Each swinging arm of a pallet hook is held out from its frame by a hub on the end of a 20 mm shaft. The hub reaches from a bronze bush flange, 39 mm across, to the arm 112 mm further out, where the shaft ends flush. A 6 x 6 x 18 mm key stands 2.5 mm out of the shaft, centred 25 mm from that end. The arm is a 10 mm plate, 76 mm wide and rounded at the end, held by M8 x 25 screws on a 34 mm square. Screw heads near the frame stand 8 mm high and come within 39 mm of the axis. Up to 20 N m passes through, with 200 N hanging on the arm. It rides on the end of a robot, so weight counts. Four per robot makes 200 a year.

The hub is mostly distance, so it is turned from 6061-T6, at a third of steel's weight. The inner 46 mm is only 36 mm across. That runs on the bush flange and keeps well clear of the screw heads. The outer 66 mm is 76 mm across and backs the arm over its full width.

Only the last 52 mm of the bore grips the shaft, bored 0.06 mm under 20 mm. The rest is opened to 28 mm, so the hub slides on freely at first and is pressed only over the last 52 mm. The keyway is broached through the tight part. At 20 N m the key presses with 2,000 / (2.5 × 12) = 67 MPa, which the alloy bears.

The four M8 threads are 18 mm deep, for 15 mm of screw, with about 10 mm of metal on both sides.

CAD program (CadQuery, mm):

```python
"""Hook hub."""

import math
import cadquery as cq

LEAD_IN = 0.5
TIGHT = 0.03
KEY_W, KEY_H, KEY_SUNK = 6, 6, 3.5  # DIN 6885 A
HOOK_W = 76
HUB_H = 112
NECK_D, NECK_H = 36, 46
SHAFT_D = 20
BORE_D = SHAFT_D - 2 * TIGHT
RELIEF_D, RELIEF_H = 28, 60
SCREW_D, SCREW_PITCH, SCREW_DEPTH = 8, 1.25, 18
SCREW_SPACING = 34
TAP_DRILL = 6.8
DRILL_POINT = 140


def key_top(d):
    """How far a hub's keyway reaches from the axis."""
    return d / 2 - KEY_SUNK + KEY_H + 0.3


def make_tapped_hole():
    """The metal that a blind tapped hole takes away, with its mouth at z = 0."""
    r, core = SCREW_D / 2, TAP_DRILL / 2
    deep = SCREW_DEPTH + 3 * SCREW_PITCH  # a blind thread has three pitches to spare
    tip = deep + core / math.tan(math.radians(DRILL_POINT / 2))
    return (
        cq.Workplane("XZ")
        .polyline([(0, -tip), (core, -deep), (core, -SCREW_DEPTH), (r, -SCREW_DEPTH), (r, 0), (0, 0)])
        .close()
        .revolve(360, (0, 0), (0, 1))
    )


def make_hook_hub():
    outside = [
        (NECK_D / 2 - LEAD_IN, 0),
        (NECK_D / 2, LEAD_IN),
        (NECK_D / 2, NECK_H),
        (HOOK_W / 2, NECK_H),
        (HOOK_W / 2, HUB_H - LEAD_IN),
        (HOOK_W / 2 - LEAD_IN, HUB_H),
    ]
    inside = [
        (RELIEF_D / 2 + LEAD_IN, 0),
        (RELIEF_D / 2, LEAD_IN),
        (RELIEF_D / 2, RELIEF_H),
        (BORE_D / 2, RELIEF_H),
        (BORE_D / 2, HUB_H - LEAD_IN),
        (BORE_D / 2 + LEAD_IN, HUB_H),
    ]
    hub = cq.Workplane("XZ").polyline(outside + inside[::-1]).close().revolve(360, (0, 0), (0, 1))

    keyway = cq.Workplane("XY").box(key_top(SHAFT_D), KEY_W, HUB_H, centered=(False, True, False))
    hub = hub.cut(keyway)

    screws = (
        cq.Workplane("XY", origin=(0, 0, HUB_H))
        .rarray(SCREW_SPACING, SCREW_SPACING, 2, 2)
        .eachpoint(make_tapped_hole().val())
    )
    return hub.cut(screws)


result = make_hook_hub()
```
